This lever stands at one side of a timber grapple's jaw. It holds the outer end of the link's pin and the inner end of a pivot pin, and ties both to the jaw's cross tube.

The datum is the pivot axis, with x outward, y up and angles from x toward y.

- Pivot pin's end: 35 mm, at (0, 0).
- Link's pin: 40 mm, at (53, −53), entering from outside. Its 5 mm retainer sits on this lever, with two M8 × 16 screws 28 mm from the pin's centre, 40° apart.
- Cross tube: 80 mm, at (52, 84).
- Gusset: from 33 mm outward of the tube's centre, sloping down outward at 9°; underside 32 mm below that centre.
- Room across: 19 mm between the link's bush flange and the frame's.
- Load: 68 kN at the link's pin. A pull swings from 170° through 227° to 285° as the jaw closes; a push acts the opposite way.

Yearly need: 400. It works in mud and frost.

The pivot pin supports this lever only 75 mm from the link's pin, so plain S355 can do the work, and it welds without preheating. I use 15 mm plate, laser-cut, which fits the 19 mm room with running play on both sides.

Round the link's pin the edge has a 38 mm radius. Beside the hole, 68 kN over (76 − 40) × 15 mm² is 126 MPa. Round the pivot the radius is 42 mm. The outline then runs up to the tube, hugs it, and wraps beneath it to end on the gusset.

The retainer's two M8 holes are at 45° and 85° from the link's pin, on the far side from a pull. A push brings mainly compression there. I estimate a peak of 326 MPa at these holes, close to the yield of S355, so they are the place to watch in a test. The threads start 3.5 mm down, which leaves 7.5 mm engaged and a longer free length to hold preload.

Both pin holes are bored after welding.

The model, in build123d:

```python
"""Inner far ear."""

from math import acos, atan2, cos, degrees, dist, radians, sin
from build123d import *

SHARED_AT = (-58, 56)       # outer jaw: rod eye and link
BASE_AT = (-67, 33)         # inner jaw: cylinder base
LINK_AT = (53, -53)         # inner jaw: link
WELD_GAP = 0.4              # half of it is left on the diameter, where an ear hugs its tube
PLATE_T = 15
TUBE_D = 80
OUTER_TUBE_AT, INNER_TUBE_AT = (82, 66), (52, 84)
EAR_R, EAR_PIVOT_R, MIDDLE_EAR_T = 38, 42, 20
EAR_FOOT_AT, EAR_FOOT_R = 44, 28                                                # each ear wraps under its tube and ends on the gusset
EAR_SHOULDER_AT = (-52, 62)                                                     # the two ears of the base pin rise above it
OUTER_ROOT, INNER_ROOT = (OUTER_TUBE_AT, 34), ((46, 88), 30)                    # the circles in the tubes that the ears' edges run to
GUSSET_T = 10
GUSSET_DROP = 22
OUTER_GUSSET_SLOPE, INNER_GUSSET_SLOPE = -20, -9
PIN_D = 40
PIN_END_D = 35
RETAINER_PCD = 56
RETAINER_SCREW = 8
RETAINER_HOLE = 9
SCREW_RELIEF = 3.5                                                              # the threads under a retainer start so deep, and its screws stretch over more than their diameter
PIVOT_SCREWS = (0, 120, 240)                                                    # degrees from where a retainer points
FLAG_SCREWS = (-20, 20)                                                         # the linkage's pins have flags with two screws; on this ear they stand on the far side from a pull, but a push loads that side
SHARED_CLOCK = 276
BASE_CLOCK = 154
LINK_CLOCK = 65
UP = (0, 0, 1)


def polar(radius, angle):
    return Vector(radius * cos(radians(angle)), radius * sin(radians(angle)))


def belt(circles):
    """The outline that a belt takes round circles (centre, radius), listed anticlockwise."""
    touches = []
    for (a, ra), (b, rb) in zip(circles, circles[1:] + circles[:1]):
        normal = degrees(atan2(b[1] - a[1], b[0] - a[0]) - acos((ra - rb) / dist(a, b)))
        touches += [Vector(a) + polar(ra, normal), Vector(b) + polar(rb, normal)]
    with BuildSketch() as outline:
        with BuildLine():
            for start, end, following in zip(touches[::2], touches[1::2], touches[2::2] + touches[:1]):
                Line(start, end)
                if (following - end).length > 0.001:
                    TangentArc(end, following, tangent=end - start)
        make_face()
    return outline.sketch


def screw_places(at, clock, screws=PIVOT_SCREWS):
    return [Vector(at) + polar(RETAINER_PCD / 2, clock + angle) for angle in screws]


PIVOT_AT = (0, 0)
OUTER_BACK, INNER_BACK = (OUTER_TUBE_AT, OUTER_GUSSET_SLOPE, OUTER_ROOT), (INNER_TUBE_AT, INNER_GUSSET_SLOPE, INNER_ROOT)
EARS = {
    "outer near": (OUTER_BACK, PLATE_T, [(SHARED_AT, EAR_R), (PIVOT_AT, EAR_PIVOT_R)], [(SHARED_AT, PIN_D), (PIVOT_AT, PIN_END_D)], screw_places(SHARED_AT, SHARED_CLOCK, FLAG_SCREWS)),
    "outer middle": (OUTER_BACK, MIDDLE_EAR_T, [(SHARED_AT, EAR_R), (PIVOT_AT, EAR_PIVOT_R)], [(SHARED_AT, PIN_D)], []),
    "outer far": (OUTER_BACK, PLATE_T, [(SHARED_AT, EAR_R), (PIVOT_AT, EAR_PIVOT_R)], [(SHARED_AT, PIN_END_D), (PIVOT_AT, PIN_END_D)], []),
    "inner near": (INNER_BACK, PLATE_T, [(EAR_SHOULDER_AT, EAR_R), (BASE_AT, EAR_R), (PIVOT_AT, EAR_PIVOT_R)], [(BASE_AT, PIN_END_D), (PIVOT_AT, PIN_END_D)], []),
    "inner middle": (INNER_BACK, MIDDLE_EAR_T, [(EAR_SHOULDER_AT, EAR_R), (BASE_AT, EAR_R), (LINK_AT, EAR_R)], [(BASE_AT, PIN_D), (LINK_AT, PIN_END_D)], screw_places(BASE_AT, BASE_CLOCK, FLAG_SCREWS)),
    "inner far": (INNER_BACK, PLATE_T, [(PIVOT_AT, EAR_PIVOT_R), (LINK_AT, EAR_R)], [(PIVOT_AT, PIN_END_D), (LINK_AT, PIN_D)], screw_places(LINK_AT, LINK_CLOCK, FLAG_SCREWS)),
}
which = "inner far"

(tube_at, slope, root), thickness, circles, bores, screws = EARS[which]
under_gusset = Pos(*tube_at) * Rot(0, 0, slope) * Pos(0, -GUSSET_DROP - GUSSET_T)
foot = (under_gusset * Pos(EAR_FOOT_AT, 0)).position
with BuildPart() as lever:
    extrude(belt([root, *circles, ((foot.X, foot.Y), EAR_FOOT_R)]), thickness, dir=UP)
    with Locations(under_gusset):
        Box(TUBE_D, TUBE_D, thickness, align=Align.MIN, mode=Mode.SUBTRACT)
    for at, d in [(tube_at, TUBE_D + WELD_GAP / 2), *bores]:
        with Locations(at):
            Hole(d / 2)
    for at in screws:
        with Locations(at + (0, 0, thickness)):
            CounterBoreHole(RETAINER_SCREW / 2, RETAINER_HOLE / 2, SCREW_RELIEF)

result = lever.part
```
